A mobile robot charges by driving its nose against a dock, whose sprung fingers reach through two slots. Behind each slot one contact takes the current. Design that contact.

- Current: 20 A at 54 V, indoors.
- The finger is 10 mm wide and lands up to 20 mm either side of the slot's centre.
- The slot is 145 × 10 mm. The contact sits behind it in an insulating recess 149 mm wide and 7 mm deep.
- The next contact's centre line is 34 mm away.
- Two copper sleeves, 7 mm outside, meet its back on the centre line, 22 mm either side of the middle. They carry the current to the cable.
- An M4 screw comes through each sleeve and reaches 4.2 mm past the contact's back face.
- 400 a year.

The finger's outer edge can land 20 + 5 = 25 mm from the centre. A bar 66 mm long reaches 33 mm, which leaves 8 mm to spare.

Copper flat bar of 8 × 6 mm needs only sawing, two tapped holes and tumbling to take off the burrs. The 8 mm height leaves 1 mm above and below in the slot. The 6 mm thickness stays 1 mm inside the recess.

Both M4 threads go right through, 44 mm apart. The screws stop 1.8 mm below the front face, so the finger touches only copper, and at 10 mm wide it bridges the open hole. At a hole the section is still (8 − 4) × 6 = 24 mm², so 20 A gives 0.8 A/mm² and little heat.

The part in build123d (millimetres):

```python
"""Charging bar."""

from build123d import *

BAR_L, BAR_H, BAR_T = 66, 8, 6
BAR_SCREWS = 44
UP = (Align.CENTER, Align.CENTER, Align.MIN)
DOWN = (Align.CENTER, Align.CENTER, Align.MAX)


def bore(places, d, depth):
    """Holes down from each place, in the piece that is being built."""
    with Locations(*places):
        Cylinder(d / 2, depth, align=DOWN, mode=Mode.SUBTRACT)


BAR_HOLES = [Pos(x, 0, 0) for x in (BAR_SCREWS / 2, -BAR_SCREWS / 2)]

with BuildPart() as part:
    Box(BAR_L, BAR_H, BAR_T, align=UP)
    bore([Pos(0, 0, BAR_T) * p for p in BAR_HOLES], 4, BAR_T)

result = part.part
```
